One of two shells of a toy hand generator, the one that holds the dynamo; 50,000 a year. A child grips it and cranks with up to 0.15 N m.

Datum: x along the grip from its end cap, depth from the seam.

- Other shell: at the seam 46 mm wide to x 10, narrowing to 42 mm by x 22, with a round end at x 96. Its screws, 2.3 x 8 mm, seat 2.3 mm beyond the seam at x 10 in the middle, and at x 67, 15.5 mm to each side. It holds the dynamo's face down, and its toes guide the dynamo's front by one flat and both sides, to 15 mm deep, which keeps the pinion in mesh.
- Dynamo: axis x 31, 20.1 mm round with flats 15.1 mm apart along x, from 11 to 36 mm deep; tabs to 39 mm.
- Gear pins, 2 mm: x 45.2 and 59.4; the gears need faces at 7.2 and 3.2 mm deep. The second pin takes 15 N across the grip, shared with the other shell.
- Crank shaft: 4 mm stub at x 74.6, from 3 to 6 mm deep; its shoulder needs a face at 3.2 mm.
- End cap: 41.2 mm, with a 43.4 mm flange at x 1.8 to 2.6. A notch in its deepest edge, 2.7 mm wide, takes a key on this shell.

The dynamo stands square to the grip and reaches 39 mm deep, far past a comfortable handle. So the grip stays slim, 15.5 mm deep, and stepped pods cover only what needs the depth: 41.5 mm over the dynamo, 33 and 24 mm over the gears. Injection moulded ABS with 1.5 mm walls gives this shape in one open-and-shut mould.

The gear posts are 4 mm thick and stand roughly 24 and 28 mm tall. Alone they would bend under the teeth's push and let the gears part. Each therefore has a gusset across the grip, the way the load acts, 7 mm wide near the tip and 19 to 20 mm where it runs into the pod's rounded wall, and a web to the next post. The crank's stub runs in a 4.2 mm bore, 3 mm long.

Ribs hold the dynamo by its sides, its flats and its end, so it can't turn. Three bosses enter the other shell by 0.8 mm to line up the seam, and the screws bite 6.5 mm into them. A groove traps the cap's flange, which then needs no screw, and a 2.4 mm key keeps the cap from turning.

The model, in build123d:

```python
"""Motor shell. x runs from the end cap, y across the grip, and the seam is z = 0.

Built above the seam, with depth as +z, then mirrored, so in the finished shell depth is -z. Its inside is drawn as a solid, the room, and cut out.
"""

from math import radians, tan
from build123d import *

WALL = 1.5
DRAFT = 1
RIB_DRAFT = 0.6
RIB = 1.2
INSIDE_R, ROOT_R = WALL / 2, 0.4  # inside corners between walls, and at the roots of ribs
LAND = 3  # length of the bore for the crank's stub
JOURNAL_PLAY = 0.2
LEAD_IN = 0.4
SCREW_L = 8
PILOT_D = 1.8
BOSS_D = 4.6
SPIGOT = 0.8  # a boss enters the other shell so far
MODULE = 0.5
PINION_TEETH, WHEEL_TEETH, LAST_TEETH = 12, 45, 49
WHEEL_W = 3
PINION_W = 4.5
COLLAR_H = 0.5
GEAR_FLOAT = 0.2
STAGE = 4  # from one wheel to the next, along the pins
FIRST_WHEEL = 4.5  # from the motor's face
PIN_D = 2
PIN_L = 16
PIN_POST_D = 4
PIN_ROOM = 0.35  # at each end of an ISO 2338 pin, which may be 0.5 over its length
CLOSER = 0.05  # under load the gears part by the play of their bores
CENTRES = MODULE * (PINION_TEETH + WHEEL_TEETH) / 2 - CLOSER
LAST_CENTRES = MODULE * (PINION_TEETH + LAST_TEETH) / 2 - CLOSER
TRAIN_L = 2 * CENTRES + LAST_CENTRES
CLUSTER_L = COLLAR_H + WHEEL_W + PINION_W
PIN_SEAT = (PIN_L - CLUSTER_L) / 2 - GEAR_FLOAT
CLUSTERS = [(k * CENTRES, FIRST_WHEEL + (k - 1) * STAGE - COLLAR_H) for k in (1, 2)]  # along the train, and from the motor's face
LAST_WHEEL = FIRST_WHEEL + 2 * STAGE
DYNAMO_D = 20.1
DYNAMO_FLATS = 15.1
DYNAMO_L = 25
BARREL_R, BARREL_L, GRIP_R, GRIP_H, GRIP_L = 23, 34, 21, 15.5, 96
DYNAMO_X, DYNAMO_FACE = 31, -11
CRANK_X = DYNAMO_X + TRAIN_L
PODS = [(DYNAMO_X, DYNAMO_X, 16.5, 41.5, 5.5, 5.5), (DYNAMO_X + 6, 54, 15, 33, 4, 9), (50, CRANK_X, 12.5, 24, 4, 9.5)]  # from, to, radius, depth, taper, edge
CRANK_BOSS_R, CRANK_BOSS_Z = 14, 16.5
SHELL_SCREWS = [(10, 0), (67, 15.5), (67, -15.5)]
CAP_R = 20.6
CAP_FLANGE = 1.1
BARREL_GROOVE = (6, 1, 0.3)  # place, width, depth
GUSSET_W, GUSSET_T = (7, 22), 1  # at the tip and at the pod's outer depth, on the gear posts; the rounded wall cuts them off before that
CRANK_STUB_D = 4


def lean(height, angle=DRAFT):
    """How far a drafted face moves over a height."""
    return abs(height) * tan(radians(angle))


def drafted(sketch, z0, z1, angle=DRAFT):
    """The sketch at true size on z0, drawn in by the draft toward z1."""
    with BuildPart() as prism:
        extrude(sketch, abs(z1 - z0), dir=(0, 0, 1), taper=angle)
        if z1 < z0:
            mirror(about=Plane.XY, mode=Mode.REPLACE)
    return prism.part.translate((0, 0, z0))


def block(size, z0, z1, at=(0, 0), corner=0, angle=DRAFT):
    """A drafted box, at true size on z0."""
    with BuildSketch() as plan:
        with Locations(at):
            RectangleRounded(*size, corner) if corner else Rectangle(*size)
    return drafted(plan.sketch, z0, z1, angle)


def rib(size, tip, root, at=(0, 0), angle=RIB_DRAFT):
    """A rib, at true size on its tip."""
    grown = [side + 2 * lean(tip - root, angle) for side in size]
    return block(grown, root, tip, at, angle=angle)


def edges_at(builder, z):
    """The edges that lie level at height z."""
    return builder.edges().filter_by(lambda edge: all(abs((edge @ along).Z - z) < 1e-4 for along in (0, 0.4, 1)))


def corners(builder, inside=False, mouth=None):
    """A body's sharp outside edges, or its inside ones, but for those at the height of its mouth. A room's outside edges become the inside corners of the piece that it hollows."""
    met, sharp, rim = {}, [], [] if mouth is None else edges_at(builder, mouth)
    for face in builder.faces():
        for edge in face.edges().filter_by(lambda edge: edge.length > 0.01 and edge not in rim):
            normal = face.normal_at(edge @ 0.5)
            first = met.setdefault(edge, normal)
            if first.get_angle(normal) > 35 and (first.cross(normal).dot(edge % 0.5) > 0) == inside:
                sharp.append(edge)
    return sharp


def roots(room):
    """The corners that the last ribs or bosses have left in a shell's room, above its seam at z = 0."""
    new = room.edges(Select.NEW)
    return [edge for edge in corners(room, mouth=0) if edge in new]


def turned(points, at=(0, 0)):
    """A round body about z, from its (radius, z) outline."""
    with BuildPart() as body:
        with BuildSketch(Plane.XZ):
            Polygon(*points, align=None)
        revolve(axis=Axis.Z)
    return body.part.translate((*at, 0))


def post(d, tip, root, at=(0, 0), angle=RIB_DRAFT):
    """A drafted boss or core pin, d across at its tip."""
    return turned([(0, tip), (d / 2, tip), (d / 2 + lean(tip - root, angle), root), (0, root)], at)


def bore(d, mouth, end, at=(0, 0), lead=LEAD_IN):
    """A straight hole with a lead-in."""
    way = 1 if end > mouth else -1
    return turned([(0, mouth), (d / 2 + lead, mouth), (d / 2, mouth + way * lead), (d / 2, end), (0, end)], at)


def pilot(mouth, end, at=(0, 0)):
    """The drafted hole in which a screw cuts its thread."""
    r, way = PILOT_D / 2, 1 if end > mouth else -1
    return turned([(0, mouth), (r + 0.25, mouth), (r + 0.02, mouth + way * 0.25), (r + 0.02 - lean(end - mouth, RIB_DRAFT), end), (0, end)], at)


def half_turned(section):
    """The half above the seam of a body that is round about X."""
    with BuildPart() as half:
        revolve(section, Axis.X, 180)
    return half.part


def grip_body(inset=0):
    """The oval grip with its round head."""
    r, head = GRIP_R - inset, GRIP_L - GRIP_R
    with BuildSketch() as section:
        with BuildLine():
            Polyline((head, r), (14, r - 0.2), (9, r - 3), (9, 0), (head + r, 0))
            RadiusArc((head + r, 0), (head, r), -r)
        make_face()
    return scale(half_turned(section.sketch), (1, 1, (GRIP_H - inset) / r), about=(0, 0, 0), mode=Mode.PRIVATE)


def cap_rim(play=0):
    """The cap's flange in (x, radius); the shells have a groove of this shape."""
    return [(1.4 - play, CAP_R + play), (1.8 - play, CAP_R + CAP_FLANGE + play), (2.6 + play, CAP_R + CAP_FLANGE + play), (3 + play, CAP_R + play)]


def barrel_body(inset=0):
    """The round barrel at the foot of the grip; with an inset, its room and the seat of the cap."""
    r = BARREL_R - inset
    with BuildSketch() as section:
        with BuildLine():
            if inset:
                Polyline((BARREL_L - inset, 13 - inset), (BARREL_L - inset + 0.5, 0), (-1, 0), (-1, CAP_R + 0.1), *cap_rim(0.1), (4.2, CAP_R + 0.1), (4.6, r), (10, r))
            else:
                Polyline((BARREL_L, 13), (BARREL_L + 0.5, 0), (-0.3, 0), (0.2, CAP_R + 0.9))
                RadiusArc((0.2, CAP_R + 0.9), (1.8, r), 1.7)
                at, width, depth = BARREL_GROOVE
                Polyline((1.8, r), (at - width / 2, r), (at, r - depth), (at + width / 2, r), (10, r))
            ThreePointArc((10, r), (22 - inset / 3, r - 2), (BARREL_L - inset, 13 - inset))
        make_face()
    return half_turned(section.sketch)


def pod_body(start, end, r, depth, taper, edge, inset=0):
    """A pod on the motor's side, drawn above the seam."""
    with BuildSketch() as plan:
        with Locations(((start + end) / 2, 0)):
            SlotCenterToCenter(end - start, 2 * (r - inset)) if end > start else Circle(r - inset)
    with BuildPart() as pod:
        add(drafted(plan.sketch, 0, depth - inset, taper))
        fillet(pod.faces().sort_by(Axis.Z)[-1].edges(), edge - inset)
    return pod.part


def crank_boss(inset=0):
    with BuildPart() as boss:
        add(post(2 * (CRANK_BOSS_R - inset), CRANK_BOSS_Z - inset, 0, (CRANK_X, 0), 3))
        fillet(boss.faces().sort_by(Axis.Z)[-1].edges(), 2 - inset)
    return boss.part


def shell_body(motor_side, inset=0):
    """One shell of the generator as a solid, drawn above the seam. Outside, its pods, grip and barrel blend into each other."""
    with BuildPart() as pods:
        add([pod_body(*pod, inset) for pod in PODS] if motor_side else crank_boss(inset))
        if motor_side and not inset:
            fillet(corners(pods, inside=True), INSIDE_R)
    with BuildPart() as body:
        add(grip_body(inset))
        add(barrel_body(inset))
        add(pods.part)
        if not inset:
            fillet([e for e in corners(body, inside=True) if e.center().X > sum(BARREL_GROOVE)], INSIDE_R)
    return body.part


CRANK_FOOT = DYNAMO_FACE + LAST_WHEEL - STAGE - COLLAR_H - GEAR_FLOAT
CAP_KEY = 2.4


def gusset(x, tip, floor):
    """Braces a gear's post across the train, the way that the teeth push it.."""
    narrow, wide = (w / 2 for w in GUSSET_W)
    with BuildPart() as web:
        with BuildSketch(Plane.YZ.offset(x)):
            Polygon((-narrow, tip), (narrow, tip), (wide, floor), (-wide, floor), align=None)
        extrude(amount=GUSSET_T, both=True)
        add(rib((GUSSET_T, 3 * wide), tip, floor, (x, 0)), mode=Mode.INTERSECT)
    return web.part


depth, can_end = PODS[0][3], DYNAMO_L - DYNAMO_FACE
with BuildPart() as room:
    add(shell_body(True, WALL))
    add([post(BOSS_D, 0, depth, at) for at in SHELL_SCREWS], mode=Mode.SUBTRACT)
    fillet(roots(room), INSIDE_R)
    braces = [post(CRANK_STUB_D + 3, -CRANK_FOOT, depth, (CRANK_X, 0))]
    for (along, low), span in zip(CLUSTERS, (CENTRES, LAST_CENTRES)):  # each post has a gusset, and a web to the next
        x, tip = DYNAMO_X + along, GEAR_FLOAT - DYNAMO_FACE - low
        braces += [post(PIN_POST_D, tip, depth, (x, 0)), gusset(x, tip + COLLAR_H, PODS[1][3]), rib((span, GUSSET_T), tip + COLLAR_H, PODS[1][3], (x + span / 2, 0))]
    add(braces, mode=Mode.SUBTRACT)
    fillet([e for e in roots(room) if e.center().Z > -DYNAMO_FACE], ROOT_R)
    for side in (1, -1):  # ribs that hold the dynamo by its sides, its flats and its end
        add(rib((RIB, 8), 2 - DYNAMO_FACE + 9, depth, (DYNAMO_X, side * (DYNAMO_D / 2 + 4 + 0.15))), mode=Mode.SUBTRACT)
        fillet(roots(room), ROOT_R)
        for y in (-4, 4):
            add(rib((8, RIB), 2 - DYNAMO_FACE + 9, depth, (DYNAMO_X + side * (DYNAMO_FLATS / 2 + 4 + 0.15), y)), mode=Mode.SUBTRACT)
            if side < 0:  # on the other side they run into a gusset
                fillet(roots(room), ROOT_R)
            add(rib((8, RIB + 0.3), can_end, depth, (DYNAMO_X + side * (DYNAMO_FLATS / 2 + 1.5), y)), mode=Mode.SUBTRACT)
    add(rib((3, CAP_KEY), CAP_R - 0.4, depth, (3, 0)), mode=Mode.SUBTRACT)
with BuildPart() as shell:
    add(shell_body(True))
    add(post(9, depth + 0.5, depth - 0.5, (DYNAMO_X, 0), 20))
    add(room.part, mode=Mode.SUBTRACT)
    for along, low in CLUSTERS:
        tip = GEAR_FLOAT - DYNAMO_FACE - low
        add(bore(PIN_D + 0.02, tip, tip + PIN_SEAT + PIN_ROOM, (DYNAMO_X + along, 0), 0.2), mode=Mode.SUBTRACT)
    add(bore(CRANK_STUB_D + JOURNAL_PLAY, -CRANK_FOOT, LAND - CRANK_FOOT, (CRANK_X, 0)), mode=Mode.SUBTRACT)
    add(post(CRANK_STUB_D - 0.4, PODS[2][3] - WALL, LAND - CRANK_FOOT, (CRANK_X, 0)), mode=Mode.SUBTRACT)
    for x, y in SHELL_SCREWS:
        add(post(BOSS_D - 0.2, -SPIGOT, 0, (x, y), 7))
        add(pilot(-SPIGOT, SCREW_L if y else BARREL_R - 3, (x, y)), mode=Mode.SUBTRACT)
    mirror(about=Plane.XY, mode=Mode.REPLACE)

result = shell.part
```
